- Job: closes the gear room of a small servo, carries its output bearing and fixes it to the vehicle.
- Datum: joint face z = 0, case centre x = y = 0. The case below is 38.5 x 19 mm, with a 0.8 mm locating lip.
- Gears, all at y = 0: output at x -9.6, 16.4 mm across, up to z 8.4; others at x 0.8 and 9.2, up to 14.5 mm across and z 11.3, on 1.5 mm pins that end at z 12.8.
- Bearing bush: 8.2 mm diameter, z 11.6 to 13.7, at x -9.6; up to 115 N sideways. Its 6 mm shaft continues upward. The output arm turns above z 14.9.
- Stop lug on the output gear: 3 mm wide, 6.6 mm radius, top z 10.7, pointing to -x at centre. Stop it 98 deg each way against 0.40 N m.
- Vehicle: mounting face z 3.9; 4 mm rubber bushes at 47 x 9.6 mm.
- Four 2 mm thread-forming screws from below at x ±16.9, y ±7.15, reaching z 8.
- Label: 9.2 x 13.9 mm film.
- Damp, up to 50 °C; 100,000 a year.

The cover holds the bearing, the upper pin ends and the mounting points together, so I mould it in one piece from glass-filled nylon. Precision is needed only at the bush and pin seats.

The walls are about 1 mm thick beside the output gear, which gets a 16.8 mm room. The roof follows the gears: a raised plate and boss over the output, a hump over the gear at x 9.2, and a pad over the pin at x 0.8.

Two shoulders hang from the ceiling to z 8.8, 0.4 mm above the output teeth. The lug meets them at about 5.5 mm radius with 400 / 5.5 = 73 N. They run out to the side walls, which back them.

The tabs are 2.3 mm thick with 4.3 mm holes. A central rib and a 0.6 mm blend stiffen each one at the wall. The screws form their threads in 1.7 mm pilot holes, which open to 2.2 mm at the joint so that the thread starts inside. The label lies in a recess 0.2 mm deep, with its edges protected.

CAD program (build123d, mm):

```python
"""Gear cover."""

from math import radians, tan
from build123d import *

CASE_L, CASE_W, CASE_R = 38.5, 19, 1
WALL, DRAFT = 1.1, 0.5
SLOPE = tan(radians(DRAFT))
FIT, LEAD_IN, ROOT_R = 0.05, 0.3, 0.3  # play beside a seat's lands, its chamfer, and inside corners
SCREW_X, SCREW_Y = 16.9, 7.15  # case screws
SCREW_CLEAR_D = 2.2
SCREW_PILOT_D = 1.7
CORNERS = [(i * SCREW_X, j * SCREW_Y) for i in (-1, 1) for j in (-1, 1)]
OUTPUT_CENTRES, PIN_CENTRES = 10.4, 8.4
OUTPUT_X = -9.6
MIDDLE_X = OUTPUT_X + OUTPUT_CENTRES
MOTOR_X = MIDDLE_X + PIN_CENTRES  # the far pin stands over the motor's shaft
PIN_D = 1.5
PIN_TOP = 12.8
PIN_END_PLAY, PIN_LEAD_IN, PIN_BOSS_D = 0.2, 0.2, 3.6
GEAR_END_PLAY = 0.15
TRAIN_TOP = 11.3
LUG_W = 3
OVERRUN = 8
BUSH_D = 8.2
BUSH_TOP = 13.7
SHOULDER_Z, SHOULDER_X0, SHOULDER_X1, NEAR_END_Z, FAR_END_Z, EDGE_R = 12.5, -16.3, 2.8, 10.8, 9.9, 0.4
TAB_Z, TAB_T, TAB_SPAN, TAB_W, TAB_R, TAB_EDGE_R = 3.9, 2.3, 53.4, 17, 0.6, 0.2
MOUNT_L, MOUNT_W, MOUNT_D = 47, 9.6, 4.3  # holes for the standard servo bay
TAB_RIB_L, TAB_RIB_H, TAB_RIB_W, TAB_BLEND_R = 3.6, 1.2, 1, 0.6
PLATE_X0, PLATE_X1, PLATE_W, PLATE_Z, PLATE_NOTCH_D = -17.7, 0.1, 16, 13.2, 5.6
BOSS_D, BOSS_TOP_D, BOSS_Z, BOSS_HOLE_D = 12, 10.4, 14.6, 6.4
PAD_X, PAD_L, PAD_W = 1.7, 5.2, 4
HUMP_X0, HUMP_X1, HUMP_FOOT_X, HUMP_W, HUMP_FOOT_W, HUMP_Z = 1.4, 16.4, 18.4, 16, 17, 13
HUMP_RIM, HUMP_DIP, HUMP_DIP_L = 0.6, 0.4, 1.5
PANEL_X0, PANEL_X1, PANEL_W, PANEL_Z, PANEL_RIM = 5.7, 16.2, 15.2, 13.9, 0.5
LABEL_T, LABEL_R = 0.2, 0.3
PANEL_X, PANEL_L = (PANEL_X0 + PANEL_X1) / 2, PANEL_X1 - PANEL_X0
SEAM = 0.15  # edge break at the cover's rim
CEILING_Z, COVER_POST_R, STOP_T, STOP_Y, STOP_Z = 11.6, 1.9, 2.2, 4.4, 8.8
GEAR_ROOM_D = 16.8  # round the output gear's teeth
UP = (Align.CENTER, Align.CENTER, Align.MIN)
DOWN = (Align.CENTER, Align.CENTER, Align.MAX)


def level(z):
    return Plane.XY.offset(z)


def edges_at(builder, z):
    return [e for e in builder.edges() if all(abs((e @ t).Z - z) < 0.001 for t in (0, 0.5, 1))]


def round_form(*corners):
    """A body of revolution about z through (diameter, z) corners, closed on the axis."""
    with BuildPart() as form:
        with BuildSketch(Plane.XZ):
            with BuildLine():
                Polyline((0, corners[0][1]), *[(d / 2, z) for d, z in corners], (0, corners[-1][1]), close=True)
            make_face()
        revolve(axis=Axis.Z)
    return form.part


def snug_seat(d, mouth, floor, lead_in=LEAD_IN, lands=4):
    """A seat that centres its part on narrow flat lands, which give if it comes tight; to be subtracted."""
    way = 1 if floor > mouth else -1
    with BuildPart() as form:
        with BuildSketch(level(mouth)):
            Circle(d / 2 + FIT)
            RegularPolygon(d / 2, lands, major_radius=False, rotation=180 / lands, mode=Mode.INTERSECT)
        extrude(amount=floor - mouth)
        add(round_form((d + 2 * lead_in, mouth), (d - 2 * FIT, mouth + way * (lead_in + FIT))))
    return form.part


def room_plan(inset, post_r):
    """The case's outline set in by a wall, notched round the four screw posts."""
    with BuildSketch() as plan:
        Rectangle(CASE_L - 2 * inset, CASE_W - 2 * inset)
        add(corner_plan(post_r), mode=Mode.SUBTRACT)
        fillet([v for v in plan.vertices() if abs(v.X) > SCREW_X + 0.1 or abs(v.Y) > SCREW_Y + 0.1], ROOT_R)
    return plan.sketch


def room(inset, post_r, mouth, floor):
    """A room of that plan, drafted from its mouth to its floor."""
    lean = SLOPE * abs(floor - mouth)
    with BuildPart() as form:
        loft([level(mouth) * room_plan(inset, post_r), level(floor) * room_plan(inset + lean, post_r + lean)], ruled=True)
        fillet(edges_at(form, floor), ROOT_R - FIT)
    return form.part


def corner_plan(radius):
    """The case's four corners, each rounded about its screw."""
    with BuildSketch() as plan:
        with Locations([(x * (1 + radius / SCREW_X), y * (1 + radius / SCREW_Y)) for x, y in CORNERS]):
            RectangleRounded(4 * radius, 4 * radius, radius)
    return plan.sketch


def side_view(*corners):
    """An outline seen from the front, through (x, z) corners."""
    with BuildSketch(Plane.XZ) as view:
        with BuildLine():
            Polyline(*corners, close=True)
        make_face()
    return view.sketch


end = CASE_L / 2
with BuildPart() as cover:
    # Walls. The ends draw downward under the tabs, everything else upward.
    with BuildSketch():
        RectangleRounded(CASE_L - 2 * SLOPE * TAB_Z, CASE_W, CASE_R)
    with BuildSketch(level(TAB_Z)) as waist:
        RectangleRounded(CASE_L, CASE_W - 2 * SLOPE * TAB_Z, CASE_R)
    loft(ruled=True)
    extrude(waist.sketch, SHOULDER_Z - TAB_Z, taper=DRAFT)
    for x0, x1, z in ((SHOULDER_X0, -end, NEAR_END_Z), (SHOULDER_X1, end, FAR_END_Z)):
        extrude(side_view((x0, SHOULDER_Z), (x1, z), (x1, SHOULDER_Z)), CASE_W, both=True, mode=Mode.SUBTRACT)
    fillet([e for e in cover.edges() if e.bounding_box().min.Z > TAB_Z + 1 and e.bounding_box().size.Y < CASE_W - CASE_R], EDGE_R)
    chamfer(cover.edges().group_by(Axis.Z)[0], SEAM)

    # Raised plate with the output boss
    with BuildSketch(level(NEAR_END_Z)):
        with Locations(((PLATE_X0 + PLATE_X1) / 2, 0)):
            RectangleRounded(PLATE_X1 - PLATE_X0, PLATE_W, EDGE_R)
        with Locations((MIDDLE_X, 0)):
            Circle(PLATE_NOTCH_D / 2, mode=Mode.SUBTRACT)
    extrude(amount=PLATE_Z - NEAR_END_Z, taper=DRAFT)
    with Locations((OUTPUT_X, 0, PLATE_Z)):
        Cone(BOSS_D / 2, BOSS_TOP_D / 2, BOSS_Z - PLATE_Z, align=UP)
    fillet(cover.edges().group_by(Axis.Z)[-1], EDGE_R)

    # Hump over the far gears, with the label's panel and the pad over the middle pin
    with BuildSketch(level(FAR_END_Z)):
        with Locations(((HUMP_X0 + HUMP_FOOT_X) / 2, 0)):
            RectangleRounded(HUMP_FOOT_X - HUMP_X0, HUMP_FOOT_W, LABEL_R)
    with BuildSketch(level(HUMP_Z)):
        with Locations(((HUMP_X0 + HUMP_X1) / 2, 0)):
            RectangleRounded(HUMP_X1 - HUMP_X0, HUMP_W, LABEL_R)
    loft(ruled=True)
    dip = HUMP_X0 + HUMP_RIM
    extrude(side_view((dip, HUMP_Z), (dip, HUMP_Z - HUMP_DIP), (dip + HUMP_DIP_L, HUMP_Z)), HUMP_W / 2 - HUMP_RIM, both=True, mode=Mode.SUBTRACT)
    with BuildSketch(level(SHOULDER_Z)):
        with Locations((PANEL_X, 0)):
            RectangleRounded(PANEL_L, PANEL_W, LABEL_R)
        with Locations((PAD_X, 0)):
            SlotOverall(PAD_L, PAD_W)
    extrude(amount=PANEL_Z - SHOULDER_Z, taper=DRAFT)
    chamfer(edges_at(cover, PANEL_Z), SEAM)
    with BuildSketch(level(PANEL_Z)):
        with Locations((PANEL_X, 0)):
            RectangleRounded(PANEL_L - 2 * PANEL_RIM, PANEL_W - 2 * PANEL_RIM, LABEL_R)
    extrude(amount=-LABEL_T, mode=Mode.SUBTRACT)

    # Mounting tabs, each with a rib between its holes
    with BuildSketch(level(TAB_Z)):
        RectangleRounded(TAB_SPAN, TAB_W, TAB_R)
    extrude(amount=TAB_T, taper=DRAFT)
    top = TAB_Z + TAB_T
    fillet([e for e in edges_at(cover, top) if abs(e.center().X) > end + 1], TAB_EDGE_R)
    toe = end - SLOPE * TAB_T - FIT + TAB_BLEND_R
    with BuildSketch(Plane.XZ):
        with Locations((0, top)):
            Rectangle(2 * toe, TAB_BLEND_R, align=(Align.CENTER, Align.MIN))
        with Locations([(side * toe, top + TAB_BLEND_R) for side in (-1, 1)]):
            Circle(TAB_BLEND_R, mode=Mode.SUBTRACT)
    extrude(amount=TAB_W / 2 - TAB_EDGE_R - FIT, both=True)
    extrude(side_view((-end - TAB_RIB_L, top), (-end + 0.2, top + TAB_RIB_H), (end - 0.2, top + TAB_RIB_H), (end + TAB_RIB_L, top)), TAB_RIB_W / 2, both=True)
    with Locations((0, 0, top)), GridLocations(MOUNT_L, MOUNT_W, 2, 2):
        Cylinder(MOUNT_D / 2, TAB_T, align=DOWN, mode=Mode.SUBTRACT)

    # Room for the gears
    with BuildPart(mode=Mode.SUBTRACT):
        add(room(WALL, COVER_POST_R, 0, CEILING_Z))
        for x0, x1, z in ((SHOULDER_X0 + 0.6, -end, NEAR_END_Z), (SHOULDER_X1 - 1, end, FAR_END_Z)):
            extrude(side_view((x0, CEILING_Z), (x1, z - WALL - 0.1), (x1, CEILING_Z)), CASE_W, both=True, mode=Mode.SUBTRACT)
        eaves = FAR_END_Z - WALL - 0.2
        with BuildSketch(level(eaves)):
            with Locations((HUMP_X0, 0)):
                Rectangle(SCREW_X - COVER_POST_R - HUMP_X0 - 0.2, HUMP_W - 2 * WALL, align=(Align.MIN, Align.CENTER))
        extrude(amount=CEILING_Z - eaves, taper=DRAFT)
        gable = side_view((MOTOR_X, eaves), (HUMP_FOOT_X - 0.6, eaves), (HUMP_X1 - 0.4, CEILING_Z), (MOTOR_X, CEILING_Z))
        extrude(gable, SCREW_Y - COVER_POST_R - 0.2, both=True)
        with BuildSketch(level(CEILING_Z)):
            with Locations((PANEL_X - 0.2, 0)):
                RectangleRounded(PANEL_L - 2 * WALL - 0.4, PANEL_W - 2 * WALL, EDGE_R)
        extrude(amount=PANEL_Z - LABEL_T - WALL - CEILING_Z, taper=DRAFT)
        with Locations((OUTPUT_X, 0)):
            add(round_form((GEAR_ROOM_D + 2 * SLOPE * STOP_Z, 0), (GEAR_ROOM_D, STOP_Z)))

    # Pin bosses, the bush's seat, the two stops and the screws' pilot holes
    boss_z = TRAIN_TOP + GEAR_END_PLAY
    with Locations((MIDDLE_X, 0), (MOTOR_X, 0)):
        add(round_form((PIN_BOSS_D, boss_z), (PIN_BOSS_D + 0.1, HUMP_Z - HUMP_DIP)))
        add(snug_seat(PIN_D, boss_z, PIN_TOP + PIN_END_PLAY, PIN_LEAD_IN), mode=Mode.SUBTRACT)
    with BuildSketch(level(CEILING_Z)):
        with Locations([Pos(OUTPUT_X, 0) * Rot(Z=-j * OVERRUN) * Pos((LUG_W + STOP_T) / 2, j * (STOP_Y + CASE_W / 2)) for j in (-1, 1)]):
            Rectangle(STOP_T, CASE_W)
        Rectangle(CASE_L, CASE_W - WALL, mode=Mode.INTERSECT)
    extrude(amount=STOP_Z - CEILING_Z, taper=DRAFT)
    with Locations((OUTPUT_X, 0)):
        add(snug_seat(BUSH_D, CEILING_Z, BUSH_TOP, lands=8), mode=Mode.SUBTRACT)
        add(round_form((BOSS_HOLE_D, BUSH_TOP), (BOSS_HOLE_D, BOSS_Z)), mode=Mode.SUBTRACT)
    for x, y in CORNERS:
        depth = NEAR_END_Z if x < 0 else FAR_END_Z - 0.8
        with Locations((x, y)):
            add(round_form((SCREW_CLEAR_D, 0), (SCREW_PILOT_D, 0.5), (SCREW_PILOT_D - 2 * SLOPE * depth, depth)), mode=Mode.SUBTRACT)

result = cover.part
```
